A moulded epoxy post carries a high-voltage busbar, and one M24 bolt holds it down on its steel frame. This part is the thread for that bolt, buried in the resin on the post's axis.

Take the centre of the foot face as datum, with heights upward. The mouth lies flush at 0, against a frame with a 26 mm hole. The bolt enters 32 to 36 mm and is tightened with 240 N m. In a short circuit it pulls with up to 80 kN.

Two earthed inserts, 15.5 mm across, stand 33 mm either side of the axis; leave at least 5 mm of resin to each. Live metal begins at height 270, and 190 mm of solid resin must remain below it. The part is the earthed end of that gap, so its shape must not concentrate the field or crack the resin. Resin must not reach the thread. Yearly need: 20,000.

The pull sets the diameter. I turn the insert from 40 mm C360 brass bar to 38 mm. Three ring grooves, 2.5 mm deep, lock it into the resin and leave a ring of 33 by 24 mm round the thread: 403 mm², or 199 MPa at 80 kN, against a yield of about 290. At 34 mm outside, the same grooves would leave 208 mm² and 385 MPa.

A knurled band from 4 to 16 mm takes the tightening torque. Below it the plain, faced mouth seals against the mould.

The thread is blind, so resin stays out. It has 36 mm of full thread for the longest bolt, 7.5 mm of run-out for the tap, and a drilled hole 50 mm deep before its point. That leads to a length of 66 mm, with 204 mm of resin up to live metal.

The tip is a full hemisphere, turned in a second set-up. Groove floors of radius 3 and lips of 1.5 mm spare the resin sharp edges.

The model, in build123d:

```python
"""Base insert."""

from math import radians, tan
from types import SimpleNamespace
from build123d import *

M24 = SimpleNamespace(d=24, pitch=3, depth=36, drill_depth=50)  # ISO 261, for the frame's centre bolt, which also earths
TAP_LEAD = 2.5  # pitches of run-out past the depth of full thread
MOUTH_CHAMFER = 0.25
DRILL_ANGLE = 118
BASE_BUSH = SimpleNamespace(thread=M24, d=38, length=66, knurl=(4, 16), grooves=(22, 32, 42), groove_r=3, groove_depth=2.5)
LIP_R = 1.5  # rounds the grooves' edges against discharge and cracks


def tap_depth(thread):
    return thread.depth + TAP_LEAD * thread.pitch


def point_length(drill_d):
    return drill_d / 2 / tan(radians(DRILL_ANGLE / 2))


def tapped_hole(thread):
    """The room of a countersunk blind thread, mouth down on z = 0."""
    r, drill_d = thread.d / 2, thread.d - thread.pitch
    with BuildPart() as hole:
        with BuildSketch(Plane.XZ):
            Polygon((0, 0), (r + MOUTH_CHAMFER, 0), (r, MOUTH_CHAMFER), (r, tap_depth(thread)),
                    (drill_d / 2, tap_depth(thread)), (drill_d / 2, thread.drill_depth),
                    (0, thread.drill_depth + point_length(drill_d)), align=None)
        revolve(axis=Axis.Z)
    return hole.part


def bush_blank(size):
    """The outside of a bush, with ring grooves and a domed tip, mouth down on z = 0.

    The knurled band is drawn plain; the knurl itself must still be rolled.
    """
    r = size.d / 2
    with BuildPart() as blank:
        with BuildSketch(Plane.XZ) as section:
            with BuildLine():
                side = Polyline((0, size.length), (0, 0), (r, 0), (r, size.length - r))
                RadiusArc(side @ 1, side @ 0, -r)
            make_face()
            with Locations([(r - size.groove_depth + size.groove_r, z) for z in size.grooves]):
                Circle(size.groove_r, mode=Mode.SUBTRACT)
            fillet(section.vertices().filter_by(lambda v: size.knurl[1] < v.Y < size.grooves[-1] + size.groove_r), LIP_R)
        revolve(axis=Axis.Z)
    return blank.part


size = BASE_BUSH

with BuildPart() as bush:
    add(bush_blank(size))
    add(tapped_hole(size.thread), mode=Mode.SUBTRACT)

result = bush.part
```
